Each side of a toy quadcopter carries two rotors on a boom, and one strut joins the boom to the body. Distances are from the strut's outer end.

- Both ends sit in split clamps with round 8 mm seats, 16 mm deep outside and 23.5 mm deep in the body. The clamps' end walls are 81.6 mm apart.
- Tapered pegs, 3.6 mm at the root and 3.5 mm at the tip, come in from front and rear, 4 and 9.5 mm from each end. They must stop the strut turning.
- Eight wires, up to 0.9 mm thick, pass through it. Lips with a 6.8 mm opening at both ends guard them.
- A crash puts 25 N fore or aft on the boom, 6 mm beyond the outer end.
- It is in plain sight and should look like metal. Every gram counts.
- 100,000 a year.

The crash load bends the strut most at the body clamp's mouth, 57.5 mm from its outer end: 25 N x 63.5 mm = 1,590 N mm. Aluminium tube of 8 mm with a 0.4 mm wall has a section modulus of 17.3 mm³, so the stress is 92 MPa. 6063-T6 yields at about 170. ABS of the same section would break.

The tube weighs about 2 g, and its 7.2 mm bore passes the wires and lies outside the 6.8 mm lips, so in use they never touch a sawn edge. But they are drawn in before the body's clamp closes, past a bare end and open holes, so both ends and all holes must be deburred inside.

It is sawn to 81 mm, which leaves 0.3 mm at each end. Four 3.5 mm holes are drilled right through. The pegs are slightly thicker than that at the wall and wedge, so there is no play in twist. All holes lie inside the clamps, where the bending has fallen off. They are placed alike from both ends, so the tube fits either way round.

The part in CadQuery (millimetres):

```python
"""Cross tube."""

import cadquery as cq

TUBE_D, TUBE_WALL = 8, 0.4
CROSS_L = 81
CROSS_PEGS = (4, 9.5)
PEG_HOLE_D = 3.5

holes = (
    cq.Workplane("XZ")
    .pushPoints([(x, 0) for at in CROSS_PEGS for x in (at, CROSS_L - at)])
    .circle(PEG_HOLE_D / 2)
    .extrude(TUBE_D, both=True)
)

tube = (
    cq.Workplane("YZ")
    .circle(TUBE_D / 2)
    .circle(TUBE_D / 2 - TUBE_WALL)
    .extrude(CROSS_L)
    .cut(holes)
)

result = tube
```
